- Carries the four sliding glass elements that zoom a small camera lens.
- Datum: the lens axis, z forward, part at its wide end. It travels 13.6 mm back and 0.2 mm forward.
- Glass: 21, 14, 13 and 12 mm across, front vertices at z = 30.55, 28.95, 24.65 and 23.9. Tilt under 0.1°.
- Guide rods: 1.98 mm, at radius 18.1, 60° and 240°. Round the 60° rod, a fixed plate at z = 6 to 7.5 has a 4.6 mm hole to pass through.
- Stops: in front at z = 25.6, round both rods; behind at z = 10.4, round the 240° rod.
- Drive: a screw at radius 16.2, 90°, whose nut has a neck 3.3 mm across flats and 1.45 mm long between 4.2 mm ends. It pushes with 0.8 N.
- Spring: round the 60° rod, 2.9 mm across, from a seat at z = -11.5. It pushes the part forward with 0.2 to 0.45 N.
- Keep clear of an 8 mm motor at radius 16.2, 270°, and a 4.1 mm sliding sleeve at radius 18.1, 300°. Also of a 23 mm iris on the axis, which reaches up to z = 8.5, a 2 mm rod at radius 18.1, 120°, and two 4 mm bosses at radius 18.6, 135° and 315°.
- A light barrier at radius 18.1, 38°, standing on z = 7.5 and 3 mm high, must sense the rear end. Its slot points at the lens axis, and is 1.6 mm wide and 2 mm deep.
- Tube radius 20.7. 30,000 a year.

Tilt decides the guidance. A sleeve 16 mm long, reamed to 2 mm, runs on the 60° rod; 0.02 mm of play over that length is 0.07°. The usual H7 allows 2.010 mm, and so 0.11°, which is too much. The bore must be held to JS7, a band as wide, but from 1.995 to 2.005 mm: at most 0.025 mm of play, which gives 0.09°, and at least 0.015 mm, so that it still slides. The sleeve's rear end seats the spring. The other rod only stops rotation, so it gets an open fork 2.02 mm wide, which cannot bind.

The glass sits in a stepped bore, each element on its own shoulder with a lead-in, so all four go in from the front. A web 1.4 mm thick joins the cell to sleeve and fork, and meets both stops. It is stepped to catch stray light, and notched for the motor and 1 mm clear of the other sleeve.

The nut snaps between two prongs, 1.2 mm wide and 4.6 mm long. Each gives way by 0.4 mm: 1.5 × 1.2 × 0.4 / 4.6² = 3.4% strain, once, which polycarbonate bears. No glue comes near the screw.

A thin fin enters the light barrier at the rear end. Black PC is moulded, and only the sleeve is machined.

The part in CadQuery (millimetres):

```python
"""Zoom carrier. The second group"""

import math
import cadquery as cq

DRAFT = 1  # mouldings
DRAFT_FINE = 0.7  # moulded ribs, bosses and bores
BOND = 0.04
ROOT = 0.5  # inside corners of castings and mouldings
PLATE_Z = (6, 7.5)
ZOOM_RODS = (18.1, (60, 240))
FOCUS_RODS = (18.1, (300, 120))
ROD_D = 2
FORK_PLAY = 0.02
ROD_POST = 4.05
ZOOM_MOTOR = (16.2, 90)
FOCUS_MOTOR = (16.2, 270)
LENS_MOTOR_D = 8
LENS_NUT_D = 4.2
NUT_FLATS = 3.3
NUT_PLAY = 0.1
NUT_PRONG = (1.2, 4.6)
ZOOM_Z = (9.4, 25.4)
ZOOM_RANGE = (-0.2, 13.6)
ZOOM_HOME = (18.1, 38)
HOME_SIZE = (2.6, 3.6, 3)
FLAG = 1
CELL_LIP = 0.6
FRONT_VERTEX = 39.5
ELEMENTS = [
    (43, 0, 1.3, (50, 34.1), (20.6, 19.5), 1.986, 16.5),
    (32, 0.15, 6.8, (17.05, 56.3), (15, 14.2), 1.755, 51.2),
    (21, 0.7, 0.6, (118, 7.57), (9.7, 6.7), 1.882, 37.2),  # zoom group
    (14, 1, 0.6, (11.2, 12.2), (6, 5.45), 1.768, 49.2),
    (13, 3.7, 0.6, (-11.8, 27.3), (5.3, 5.55), 1.851, 40.1),
    (12, 0.15, 1.65, (37.2, -24.5), (5.55, 5.55), 1.986, 16.5),
    (10, 14.25, 1.45, (13.35, -21.4), (3.8, 3.8), 1.618, 63.4),  # behind the iris
    (9, 0.15, 0.6, (111, 21.85), (3.8, 3.85), 2.002, 19.3),
    (13, 8, 2.2, (8.77, 24.1), (5.95, 5.8), 1.697, 55.5),  # focus group
    (12, 0.15, 4, (6.12, -29.9), (5.35, 4.95), 1.497, 81.6),
    (11, 0.15, 0.6, (-45.4, 21.35), (4.5, 4.1), 2.001, 25.5),
    (10, 0.65, 0.6, (35, 11.5), (4, 3.5), 1.882, 37.2),
]
ZOOM_GROUP = (3, 4, 5, 6)
ASPHERES = {
    2: ((-6.734e-6, -5.58e-8, -1.22e-10, -2.46e-13), (7.764e-6, -1.5e-7, 5.32e-10, -4.08e-13)),
    3: ((9.619e-5, -1.85e-6, 2.99e-8, -4.21e-11), (-3.471e-4, 1.09e-5, -9.27e-7, 1.22e-8)),
    4: ((3.512e-4, 2.43e-6, 5.84e-7, -2.33e-8), (5.315e-4, 5.08e-6, 9.26e-7, -1.35e-8)),
    5: ((-1.858e-4, 9.28e-6, -4.2e-7, 7.1e-9), (-1.201e-4, 7.17e-6, -3.36e-7, 2.23e-9)),
    8: ((-2.044e-3, 6.58e-5, -1.69e-6, 2.3e-8), (-2.122e-3, 7.8e-5, -2.44e-6, 4.35e-8)),
    10: ((5.767e-5, -1.1e-5, 7.47e-7, -2.66e-8), (-9.547e-4, 4.09e-5, -1.83e-7, -6.01e-9)),
    12: ((-7.689e-3, 6.93e-4, -2.05e-5, 2.23e-7), (-5.233e-3, 8.43e-4, -3.71e-5, 1.47e-6)),
}


def slope(degrees):
    return math.tan(math.radians(degrees))


def polar(radius, degrees):
    return radius * math.cos(math.radians(degrees)), radius * math.sin(math.radians(degrees))


def rib(angle, start, end, width, root, tip, draft):
    """A straight radial rib from one radius to another; its sizes hold at the tip."""
    more = abs(tip - root) * slope(draft)
    return (
        cq.Workplane("XY", origin=(0, 0, root))
        .center((start + end) / 2, 0)
        .rect(end - start + 2 * more, width + 2 * more)
        .workplane(offset=tip - root)
        .rect(end - start, width)
        .loft(ruled=True)
        .rotate((0, 0, 0), (0, 0, 1), angle)
    )


def face_z(number, face, r):
    """z of an element's front (0) or rear (1) face at a radius; outside its clear radius a face is a flat land."""
    _, _, thickness, radii, clear, _, _ = ELEMENTS[number - 1]
    vertex = FRONT_VERTEX - sum(air + glass for _, air, glass, *_ in ELEMENTS[:number]) + thickness * (1 - face)
    r, curve, terms = min(r, clear[face]), 1 / radii[face], ASPHERES.get(number, ((), ()))[face]
    return vertex - curve * r ** 2 / (1 + math.sqrt(1 - (curve * r) ** 2)) - sum(term * r ** (4 + 2 * k) for k, term in enumerate(terms))


def seat(number):
    """Radius of an element's seat, and the rear and front of its edge."""
    r = ELEMENTS[number - 1][0] / 2
    return r + BOND / 2, face_z(number, 1, r), face_z(number, 0, r)


def lens_cell(numbers, mouth):
    """The stepped bore of a group, from the lip behind its last element to its mouth. Each element has a lead-in and a shoulder of its own."""
    first, last = numbers[0], numbers[-1]
    lip, floor = max(ELEMENTS[last - 1][4][1] + 0.1, seat(last)[0] - 0.7), seat(last)[1]
    points = [(lip, floor - CELL_LIP), (lip + 0.02, floor)]
    for number in numbers[::-1]:
        (r, rear, _), top = seat(number), seat(number - 1)[1] if number > first else mouth
        points += [(r, rear), (r + (top - rear) * slope(0.5), top - 0.15), (r + 0.15, top)]
    return points


ZOOM_WEB = (ZOOM_Z[1] - 1.4, ZOOM_Z[1])
FLARE_STOP_R, FLARE_STOP_CLEAR = 16, 1  # the second is its room round the focus sleeve


def carrier_arms(body, rods, motor, web, sleeve, cell):
    """A long reamed sleeve on the first rod, a fork on the second, and two springy prongs that the lead nut's neck snaps between."""
    (radius, (first, second)), (screw, bearing), (prong, length), gap = rods, motor, NUT_PRONG, NUT_FLATS + NUT_PLAY
    low, high = web
    for reach, angle, width in ((radius, first, 3.4), (radius + 1.2, second, 4.4), (screw + LENS_NUT_D / 2, bearing, gap + 2 * prong)):
        body = body.union(rib(angle, cell, reach, width, high, low, DRAFT))

    height = high - sleeve[0]
    x, y = polar(radius, first)
    body = body.union(
        cq.Workplane(obj=cq.Solid.makeCone(
            ROD_POST / 2 + height * slope(0.5), ROD_POST / 2, height, cq.Vector(x, y, high), cq.Vector(0, 0, -1)
        ))
    )

    fork = (
        cq.Workplane("XY", origin=(0, 0, low))
        .center(radius + 0.85, 0)
        .rect(4.3, ROD_D + FORK_PLAY)
        .extrude(high - low)
        .rotate((0, 0, 0), (0, 0, 1), second)
    )
    slots = (
        cq.Workplane("XY", origin=(0, 0, low))
        .center(screw, 0)
        .rect(2 * length, gap)
        .extrude(high - low + 1)
        .edges("|Z")
        .fillet(ROOT)
        .pushPoints([(0, -(gap + 2 * prong + 1) / 2), (0, (gap + 2 * prong + 1) / 2)])
        .slot2D(2 * length, 1)
        .extrude(high - low + 1)
        .rotate((0, 0, 0), (0, 0, 1), bearing)
    )
    reamed = (
        cq.Workplane("XY", origin=(x, y, sleeve[1]))
        .circle(ROD_D / 2)
        .extrude(-(sleeve[1] - sleeve[0] + 0.5))
    )
    return body.cut(fork).cut(slots).cut(reamed)


def home_flag(home, cell, root, barrier, travel):
    """A fin that is 1.8 deep in its light barrier at the end of the travel."""
    radius, angle = home
    return rib(angle, cell, radius + 0.9, FLAG, root, barrier + HOME_SIZE[2] - 1.8 + travel, DRAFT_FINE)


(third, shoulder, top), (low, high) = seat(3), ZOOM_WEB
bore = lens_cell(ZOOM_GROUP, top)

# Its web is a stepped flare stop, which shows as rings behind the glass, notched for the focus motor and the focus sleeve
profile = [
    *bore,
    (third + 1.1, top),
    (third + 1.15, high + 0.6),
    (third + 2.9, high + 0.6),
    (third + 3, high),
    (FLARE_STOP_R + 0.03, high),
    (FLARE_STOP_R, low),
    (third, low),
    (third - 0.1, shoulder - 1.3),
    (seat(4)[0] + 1.1, shoulder - 1.3),
    (seat(6)[0] + 1.3, bore[0][1]),
]
carrier = cq.Workplane("XZ").polyline(profile).close().revolve(360, (0, 0, 0), (0, 1, 0))
notches = (
    cq.Workplane("XY", origin=(0, 0, low))
    .moveTo(*polar(*FOCUS_MOTOR))
    .circle((LENS_MOTOR_D + 0.6) / 2)
    .moveTo(*polar(FOCUS_RODS[0], FOCUS_RODS[1][0]))
    .circle(ROD_POST / 2 + FLARE_STOP_CLEAR)
    .extrude(top - low)
)
carrier = carrier.cut(notches)
carrier = carrier.union(home_flag(ZOOM_HOME, third + 3.5, high, PLATE_Z[1], ZOOM_RANGE[1]))
carrier = carrier_arms(carrier, ZOOM_RODS, ZOOM_MOTOR, ZOOM_WEB, ZOOM_Z, third + 0.3)

result = carrier
```
